- Floor of a small cable shelf at the corner of a scanner's base frame. It carries a socket panel and the posts of an upper shelf.
- Datum: outer left corner of the supporting bars; x along the front bar, y toward the machine.
- It lies on a front bar (x 0 to 430, y 0 to 45 mm) and on two arms that run back from it at x 0 to 45 and x 310 to 355 mm.
- Five posts, 16 mm in diameter with M6 studs, stand at (22.5, 22.5), (215, 22.5), (407.5, 22.5), (22.5, 247.5) and (407.5, 247.5) mm.
- The socket panel's foot has M6 screws at (332.5, 113) and (332.5, 157) mm.
- Cables pass at y 280 to 335 mm; keep that strip open.
- Load: 200 N down on any post. Indoors.
- Five a year.

Four of the posts stand over bars. The fifth, at (407.5, 247.5), hangs 52.5 mm past the right arm and decides the thickness. With 200 N there the moment at the arm is 10.5 N m. Spread over about 75 mm of 3 mm sheet, the modulus is 75 x 3²/6 = 112 mm³ and the stress 93 MPa, about half of 5052-H32's yield.

The sheet is 430 x 270 mm: as long as the front bar, and 10 mm short of the cable strip. Its corners have a 5 mm radius, because people work beside it.

It stays flat, so laser cutting finishes its shape, and its edges are then broken. Seven 6.6 mm holes take the posts' studs and the socket panel's screws. The fifth post gets a nut underneath, as no bar lies there.

The model, in CadQuery:

```python
"""Shelf floor."""

import cadquery as cq

G = 45
HALF = G / 2
CLEAR = {3: 3.4, 4: 4.5, 5: 5.5, 6: 6.6, 8: 9}  # ISO 273
SHELF_L = 430
SHELF_W = 270
SHELF_T = 3
SHELF_ARMS = (0, 310)
SHELF_POSTS = [(HALF, HALF), (SHELF_L / 2, HALF), (SHELF_L - HALF, HALF), (HALF, SHELF_W - HALF), (SHELF_L - HALF, SHELF_W - HALF)]
SOCKETS_Y = SHELF_W / 2
SOCKET_PITCH = 44

SOCKETS_BOLTS = (-SOCKET_PITCH / 2, SOCKET_PITCH / 2)
SOCKET_SCREWS = [(SHELF_ARMS[1] + HALF, SOCKETS_Y + y) for y in SOCKETS_BOLTS]

result = (
    cq.Workplane("XY")
    .box(SHELF_L, SHELF_W, SHELF_T, centered=False)
    .edges("|Z")
    .fillet(5)
    .faces(">Z")
    .workplane(origin=(0, 0, SHELF_T))
    .pushPoints(SHELF_POSTS + SOCKET_SCREWS)
    .hole(CLEAR[6])
)
```
